Two of these carry a gas cylinder's swinging housing on a robot's turret, one at each side, so 300 are made a year. Taking the swing axis as datum, the turret's milled top lies 150 mm below it and offers a flat of about 160 mm along the cylinder by 33 mm across. The housing's stub, with a needle bearing of Ø72 outside, enters 23 mm deep from the inner face. The cylinder pulls with 44 kN, nearly level and along its own length, and swings through about 23° as the arm moves. The bearing must be greased in place, and the block must come off upward with the housing.

Each block takes 22 kN at 150 mm above its foot, a tipping moment of 3.3 kN m. I cast a plain pillow in ductile iron: 32 mm thick, 144 mm long, with a round top. It needs milling only on the foot, in the bearing's seat and in the holes.

Two M16 screws stand 57 mm either side of the axis, which leaves 12 mm of iron between hole and seat. Tipping pulls the rear one with 3.3 kN m / 0.129 m = 26 kN, well under its 130 kN preload. Friction of the pair, 2 × 130 × 0.12 = 31 kN, bears the pull, and a dowel sets the place.

The heads sit in pockets 5 mm above the axis, open to the ends and the top. The Ø72 seat is blind, 24 mm deep, and an M10×1 thread through the wall behind it takes a nipple or plug.

The model, in CadQuery:

```python
"""Trunnion block."""

import cadquery as cq

CLEAR = 17.5  # M16
COUNTERBORE = 26  # M16
LEAD_IN = 0.8
DOWEL_D = 10
DOWEL_LENGTH = 24
BEARING_D = 72  # needle roller bearing NA4910-RS, with inner ring
TRUNNION = (-165, -157, 920)
BLOCK_SEAT = 770
BLOCK_T = 32
BLOCK_R = 72
BLOCK_BOLT = 57
BLOCK_HEAD = 5
STUB_LENGTH = 23
BLOCK_DROP = TRUNNION[2] - BLOCK_SEAT

# y from the face that looks at the housing
block = (
    cq.Workplane("XZ")
    .moveTo(-BLOCK_R, -BLOCK_DROP)
    .lineTo(BLOCK_R, -BLOCK_DROP)
    .lineTo(BLOCK_R, 0)
    .threePointArc((0, BLOCK_R), (-BLOCK_R, 0))
    .close()
    .extrude(-BLOCK_T)
    .faces(">Y").edges("not <Z").fillet(3)
)

# bearing seat with its lead-in, and the tapped hole behind it
block = block.cut(cq.Workplane("XZ").circle(BEARING_D / 2).extrude(-(STUB_LENGTH + 1)))
block = block.faces("<Y").edges(cq.selectors.RadiusNthSelector(0)).chamfer(LEAD_IN)
block = block.cut(cq.Workplane("XZ").circle(10 / 2).extrude(-BLOCK_T))

# dowel hole in the foot
foot = cq.Workplane("XY", origin=(0, BLOCK_T / 2, -BLOCK_DROP))
block = block.cut(foot.circle(DOWEL_D / 2).extrude(DOWEL_LENGTH / 2 + 1))

# bolt holes, with room for the heads open to the sides
heads = cq.Workplane("XY", origin=(0, BLOCK_T / 2, BLOCK_HEAD))
for side in (-1, 1):
    for x in (BLOCK_BOLT, BLOCK_R - 6):
        block = block.cut(heads.center(side * x, 0).circle(COUNTERBORE / 2).extrude(58))
    block = block.cut(
        foot.center(side * BLOCK_BOLT, 0).circle(CLEAR / 2).extrude(BLOCK_DROP + BLOCK_HEAD + 0.5)
    )

result = block
```
